This is the middle floor of a serving robot's base. It carries the electronics and passes the weight of the tray tower down to the chassis. 2,000 a year, indoors. Positions are (x, y) from the middle of the drive axle, with y to the rear.

- Posts below, M6 screws: (±185, -114), (±178, 125). Posts above, M6: (±172, -84), (±138, 165). The upper ones bring down 750 N in all, and a push on the robot's head adds up to 115 N to one of them.
- On top, M4 screws from below: computer (±45, -42 and 58); lidar, 66 square, (±25, -182 and -132).
- Control board on M3 studs: (±45.5, 88.5 and 143.5).
- Underneath: damper forks, M4 screws from above, (±131, -50 and -26); rear panel, M4 screws from below, (±60, 244).
- Cable bundles up to 100 wide pass at y -76 and 180.
- Plugs enter a driver below at (±48, -176), from above.
- Keep clear of 10 mm posts at (±216.5, ±60), (±209.5, ±148), (±206.5, ±168).

Everything lies on one level, so a flat laser-cut sheet does the job without a bend.

The posts above and below do not line up. The worst pair is 57 mm apart and carries up to 305 N, which makes 17.3 N m. A strip only 60 mm wide and 4 mm thick (160 mm³) would see 108 MPa, so S235 is enough. The same 4 mm gives M3 and M4 threads for the board and the rear panel, which saves nuts where no hand reaches.

The outline follows the base, about 417 mm wide, and passes inside the cover's posts. In front it stops at y -165, so that the driver's outer plugs stay open from above; only a tongue 74 mm wide runs on to -194 under the lidar. Two rounded slots of 130 × 26 mm pass the cables and leave room for a rubber edging. Powder coating protects the plate; the threads are masked.

The model, in CadQuery:

```python
"""Support plate. x and y count from the middle of the drive axle, z from the floor."""

import math
import cadquery as cq

PLAN = (155, 196, 70, 9.5, 16)
LIDAR_Y = -157
SUPPORT_Z, SUPPORT_T, SUPPORT_INSET, SUPPORT_FRONT = 199, 4, 33, -165
LOWER_POSTS, UPPER_POSTS = ((185, -114), (178, 125)), ((172, -84), (138, 165))
CLEAR = {3: 3.4, 4: 4.5, 5: 5.5, 6: 6.6, 10: 10.5}
ARM_X = 131
DAMPER_Y = -38
FORK_SCREW = 12
COMPUTER_Y = 8
COMPUTER_SCREWS = (45, 50)
CONTROL_BOARD = (100, 64)
CONTROL_Y = 116
BOARD_EDGE = 4.5
LIDAR_BASE, LIDAR_SCREWS = (66, 66, 21), 25
REAR_SCREW = (60, 244)
FRONT_SLOT_Y = -76
REAR_SLOT_Y = 180
SUPPORT_WAY = (130, 26)


def sin(degrees):
    return math.sin(math.radians(degrees))


def cos(degrees):
    return math.cos(math.radians(degrees))


def pairs(points):
    """Each point on the right, and its twin on the left."""
    return [(s * p[0], *p[1:]) for p in points for s in (1, -1)]


def fours(x, y):
    return pairs([(x, -y), (x, y)])


def plan(workplane, inset, sizes=PLAN):
    """The outline with bowed sides and ends, set in by inset."""
    x, y, radius, side, end = sizes
    to_side, to_end = y / sin(side), x / sin(end)
    r = radius - inset
    side_x, side_y = x + r * cos(side), y + r * sin(side)
    end_x, end_y = x + r * sin(end), y + r * cos(end)
    middle = (90 + side - end) / 2
    corner_x, corner_y = x + r * cos(middle), y + r * sin(middle)
    outline = workplane.moveTo(side_x, -side_y)
    for s in (1, -1):
        outline = (
            outline
            .threePointArc((s * (x + to_side * (1 - cos(side)) + r), 0), (s * side_x, s * side_y))
            .threePointArc((s * corner_x, s * corner_y), (s * end_x, s * end_y))
            .threePointArc((0, s * (y + to_end * (1 - cos(end)) + r)), (-s * end_x, s * end_y))
            .threePointArc((-s * corner_x, s * corner_y), (-s * side_x, s * side_y))
        )
    return outline.close()


SUPPORT_TOP = SUPPORT_Z + SUPPORT_T


def shifted(points, y):
    return [(a, b + y) for a, b in points]


def board_holes(size, y=0):
    return shifted(fours(size[0] / 2 - BOARD_EDGE, size[1] / 2 - BOARD_EDGE), y)


def on_both_arms(spots, y=0):
    return [(s * ARM_X + a, b + y) for s in (1, -1) for a, b in spots]


COMPUTER_SPOTS = shifted(fours(*COMPUTER_SCREWS), COMPUTER_Y)
LIDAR_SPOTS = shifted(fours(LIDAR_SCREWS, LIDAR_SCREWS), LIDAR_Y)
FORK_SPOTS = [(0, s * FORK_SCREW) for s in (1, -1)]

base = cq.Workplane("XY", origin=(0, 0, SUPPORT_Z))
tongue = LIDAR_BASE[0] / 2 + 4
right = [(tongue, LIDAR_Y - tongue), (tongue, SUPPORT_FRONT), (300, SUPPORT_FRONT), (300, 300)]
left = [(-x, y) for x, y in reversed(right)]
front = base.polyline(right + left).close().extrude(SUPPORT_T)

plate = (
    plan(base, SUPPORT_INSET)
    .extrude(SUPPORT_T)
    .intersect(front)
    .edges("|Z")
    .edges(cq.selectors.BoxSelector(
        (-tongue - 1, LIDAR_Y - tongue - 1, SUPPORT_Z - 1),
        (tongue + 1, SUPPORT_FRONT + 1, SUPPORT_TOP + 1),
    ))
    .fillet(5)
)

# cable ways
ways = (
    base.pushPoints([(0, FRONT_SLOT_Y), (0, REAR_SLOT_Y)])
    .slot2D(*SUPPORT_WAY)
    .extrude(SUPPORT_T)
)
plate = plate.cut(ways)

holes = {CLEAR[6]: pairs(LOWER_POSTS + UPPER_POSTS), CLEAR[4]: COMPUTER_SPOTS + LIDAR_SPOTS + on_both_arms(FORK_SPOTS, DAMPER_Y),
         4: pairs([REAR_SCREW]), 3: board_holes(CONTROL_BOARD, CONTROL_Y)}
for d, spots in holes.items():
    plate = plate.faces(">Z").workplane(origin=(0, 0, SUPPORT_TOP)).pushPoints(spots).hole(d)

result = plate
```
